A folding propeller has two blades between two flat clamp plates. I need the piece that keeps those plates apart, two per propeller.

Take the rotor axis as the datum, with x toward the blade pivots at x = ±45 mm. Two M5 screws pass through each piece, at x = ±19; the pieces are centred at y = +25 and -25. Each blade's eye is 13.875 mm high, with a 1 mm washer on either face, and the plates should just hold that stack without gripping it. The eye reaches 19 mm from its pivot toward the hub and to each side. The same piece must stop a folded blade square to the hub line, and takes the knock when a blade is swung by hand.

It works outdoors in spray. We use 160,000 a year.

Height comes from the stack, 13.875 + 2 x 1 = 15.875 mm, and 0.2 mm of play: 16.075 mm. The bar is drawn to 16.075 by 12.7 mm, so two of the three dimensions need no machining. At 160,000 a year a saw cut and a drill jig are all that I want to pay for.

Stock bar, 5/8 by 1/2 inch, is exactly as high as the stack and would leave no play: a bar slightly under size, or an eye slightly over, and the plates grip the blades. We use 160,000 x 52 mm = 8.3 km of bar a year, which is enough for a size of our own. It is ordered drawn, not extruded, as extruded bar can be 0.2 mm off by itself.

The blades' pivot bolts stand 19 mm beyond the bar's ends, where nothing keeps the plates apart but the blades. Their lock nuts are run up only until they touch the plate; tightened, they would bend the plates and take up the play.

The length makes the blade stop. A blade folded square has its flank at 45 - 19 = 26 mm from the rotor axis, so the bar is 52 mm long and its ends meet the flanks there.

Two 5.5 mm holes clear the M5 screws and leave 4.25 mm of metal to each end and 3.6 mm to each side. The material is 6061-T6. The bars are tumbled to take off the saw's burrs.

The model, in build123d:

```python
"""Clamp spacer. The origin is the middle of its face on one clamp plate, 25 mm in y from the rotor axis."""

import math
from build123d import *

PIVOT_R = 45
EYE_R = 19
SPACER_H = 16.075  # drawn bar; 0.2 more than a blade's eye of 13.875 and its two washers
SPACER_W = 12.7
CLAMP_SCREWS = [(x, y) for x in (-19, 19) for y in (-25, 25)]
CUT = Mode.SUBTRACT
XY = Plane.XY


def tan(angle):
    return math.tan(math.radians(angle))


def facing(origin, way, x=None):
    """A work plane at origin whose z points that way."""
    way = Vector(way).normalized()
    x = Vector(x or ((0, 1, 0) if abs(way.X) > 0.9 else (1, 0, 0)))
    return Plane(Vector(origin), x_dir=x - way * x.dot(way), z_dir=way)


def rect(x0, x1, y0, y1, r=0):
    return [(x0, y0, r), (x1, y0, r), (x1, y1, r), (x0, y1, r)]


def outline(corners, inset=0):
    """A closed wire through corners (x, y) or (x, y, radius), moved inward by inset."""
    points = [Vector(c[0], c[1]) for c in corners]
    sense = math.copysign(1, sum(a.cross(b).Z for a, b in zip(points, points[1:] + points[:1])))
    turns = []
    for k, corner in enumerate(corners):
        before, after = (points[k] - points[k - 1]).normalized(), (points[(k + 1) % len(points)] - points[k]).normalized()
        bend = math.atan2(before.cross(after).Z, before.dot(after))
        left = Vector(0, 0, 1).cross(before + after).normalized()
        p = points[k] + left * (sense * inset / math.cos(bend / 2))
        if len(corner) < 3 or not corner[2]:
            turns.append((p,))
            continue
        r = max(corner[2] - inset * sense * math.copysign(1, bend), 0.2)
        reach = r * abs(math.tan(bend / 2))
        turns.append((p - before * reach, p + left * math.copysign(r / math.cos(bend / 2) - r, bend), p + after * reach))
    edges = []
    for turn, following in zip(turns, turns[1:] + turns[:1]):
        if len(turn) == 3:
            edges.append(Edge.make_three_point_arc(*turn))
        if (following[0] - turn[-1]).length > 1e-6:
            edges.append(Edge.make_line(turn[-1], following[0]))
    return Wire(edges)


def pad(corners, z0, z1, draft=0, at=XY, mode=Mode.ADD, inset=0, lean=(0, 0)):
    """Extrudes an outline from z0 to z1; it narrows by the draft on the way, and drifts sideways by lean for each mm."""
    start = at * (Pos(0, 0, z0) * Face(outline(corners, inset)))
    if not draft and not any(lean):
        return extrude(start, abs(z1 - z0), dir=at.z_dir * math.copysign(1, z1 - z0), mode=mode)
    end = at * (Pos(lean[0] * (z1 - z0), lean[1] * (z1 - z0), z1) * Face(outline(corners, inset + abs(z1 - z0) * tan(draft))))
    return loft([start, end], ruled=True, mode=mode)


def turned(profile, at=XY, mode=Mode.ADD):
    """Revolves a profile of (radius, z) corners about the plane's z axis."""
    return revolve(at * (Rot(0, 0, 37) * (Plane.XZ * Face(outline(profile)))), Axis(at.origin, at.z_dir), mode=mode)


PITCH = {3: 0.5, 4: 0.7, 5: 0.8, 6: 1, 8: 1.25, 10: 1.5}


def hole(at, along, d, depth, kind="drill", thread=0, chamfer=0):
    """A machined hole: "drill", "ream", or "tap" with its length of thread."""
    return dict(at=Vector(at), along=Vector(along).normalized(), d=d, depth=depth, kind=kind, thread=thread, chamfer=chamfer)


def drill_size(h):
    return round({"tap": h["d"] - PITCH.get(h["d"], 0) + 0.01, "ream": h["d"] - (0.2 if h["d"] <= 13 else 0.5)}.get(h["kind"], h["d"]), 1)


def drill(holes, crossing=True):
    """Cuts machined holes, with the drill's point; threads stand at their major diameter."""
    tools = []
    for h in holes:
        r, core, depth = h["d"] / 2, drill_size(h) / 2, h["depth"]
        full = {"tap": h["thread"], "ream": depth - 1}.get(h["kind"])
        wall = [(r, 0), (r, full), (core, full), (core, depth)] if full else [(r, 0), (r, depth)]
        if h["chamfer"]:
            wall[:1] = [(r + h["chamfer"], 0), (r, h["chamfer"])]
        tools.append(turned([(0, 0), *wall, (0, depth + core / tan(59))], facing(h["at"], h["along"]), Mode.PRIVATE))
    for tool in tools if crossing else [tools]:
        add(tool, mode=CUT)


SPACER_HALF = PIVOT_R - EYE_R  # its ends stop the folded blades
SPACER_HOLES = [hole((x, 0, SPACER_H), (0, 0, -1), 5.5, SPACER_H + 2) for x, y in CLAMP_SCREWS if y > 0]

with BuildPart() as spacer:
    pad(rect(-SPACER_HALF, SPACER_HALF, -SPACER_W / 2, SPACER_W / 2), 0, SPACER_H)
    drill(SPACER_HOLES)

result = spacer.part
```
